A rocking beam joins two wheel axles under a suspension crank.

- Datum: the beam's own pivot, x rearward, z up.
- Pivot: a bronze bush, 10.04 mm outside and 10.5 mm long, fixed in the beam by a press fit and an M3 lock screw from below.
- Axles with 8.04 mm press seats at (-55, -14) and (30.5, -14).
- The crank's plates stand 11 mm apart; wheel hubs start 5.3 mm from the middle plane.
- Track pegs pass below, their tips 14 mm from each axle's centre.
- A 7 mm round spacer, fixed in the crank at (-4, 17) from the pivot, must end the rock at -41.5 and +7.5 degrees to the crank's x axis.
- Load: 127 N at the pivot.
- 40 a year, dry use.

The beam has to fit an 11 mm gap and still grip two pressed axles and a bush, so I make it as thick as the gap sensibly allows: 10 mm plate of aluminium 6061-T6, with 0.5 mm free on each side. Laser cutting gives the whole outline in one pass, and the three bores are then reamed to size.

The spacer already in the crank serves as the rock stop. A saddle in the top edge straddles it, and its two flanks meet it at the two end angles, so no separate stop is needed.

The ends are nearly square, with 2 mm corners. Their furthest corner is about 12 mm from the axle centre, which leaves 2 mm to the pegs. A notch under the pivot gives the lock screw's head a seat 10 mm below centre.

Bending is 127 × 55 × 30.5 / 85.5 = 2,490 N mm, about 5 MPa across the pivot bore. Stiffness and press length set the size, not strength. One face of each bore has a lead-in for pressing.

The model, in CadQuery:

```python
"""Bogie beam, drawn flat: Y here is the brief's z, and Z runs through the thickness from one face."""

import math
import cadquery as cq

LEAD_IN = 0.4
BUSH_D = 10
BEAM_T, BEAM_R, BEAM_END_R, BEAM_CORNER = 10, 10, 9, 2
END_AXLES = (-55 - 14j, 30.5 - 14j)
BEAM_NOTCH, BEAM_NOTCH_R = (-7 - 14j, 4 - 14j), 4
END_SADDLE = [(3.5 + 13.5j, 3), (-7.5 + 14.5j, -6)]
WHEEL_BORE = 8


def turn(angle):
    return complex(math.cos(math.radians(angle)), math.sin(math.radians(angle)))


def bearing_of(line):
    return math.degrees(math.atan2(line.imag, line.real))


def xy(place):
    return place.real, place.imag


def outline(corners):
    """A closed wire of arcs (centre, radius; negative if hollow), taken anticlockwise, and the tangents between them."""
    tangents = []
    for (a, ra), (b, rb) in zip(corners, [*corners[1:], corners[0]]):
        out = turn(bearing_of(b - a) - math.degrees(math.acos((ra - rb) / abs(b - a))))
        tangents.append((a + ra * out, b + rb * out))
    wire = cq.Workplane("XY").moveTo(*xy(tangents[0][0]))
    for (_, end), (after, _) in zip(tangents, [*tangents[1:], tangents[0]]):
        wire = wire.lineTo(*xy(end)).tangentArcPoint(xy(after), relative=False)
    return wire.close()


def beam_corners(axles, saddle):
    inset = BEAM_END_R - BEAM_CORNER
    front, rear = [[(pin + pin / abs(pin) * inset * (1 + across), BEAM_CORNER) for across in (-1j, 1j)] for pin in axles]
    return [*front, *((centre, -BEAM_NOTCH_R) for centre in BEAM_NOTCH), *rear, *saddle]


axles = END_AXLES
saddle = END_SADDLE

beam = (
    outline(beam_corners(axles, saddle))
    .extrude(BEAM_T)
    .faces(">Z")
    .workplane(origin=(0, 0, 0))
    .cskHole(BUSH_D, BUSH_D + 2 * LEAD_IN, 90)
    .pushPoints([xy(axle) for axle in axles])
    .cskHole(WHEEL_BORE, WHEEL_BORE + 2 * LEAD_IN, 90)
)
cross_hole = cq.Workplane("XZ", origin=(0, 0, BEAM_T / 2)).circle(3 / 2).extrude(2 * BEAM_R)

result = beam.cut(cross_hole)
```
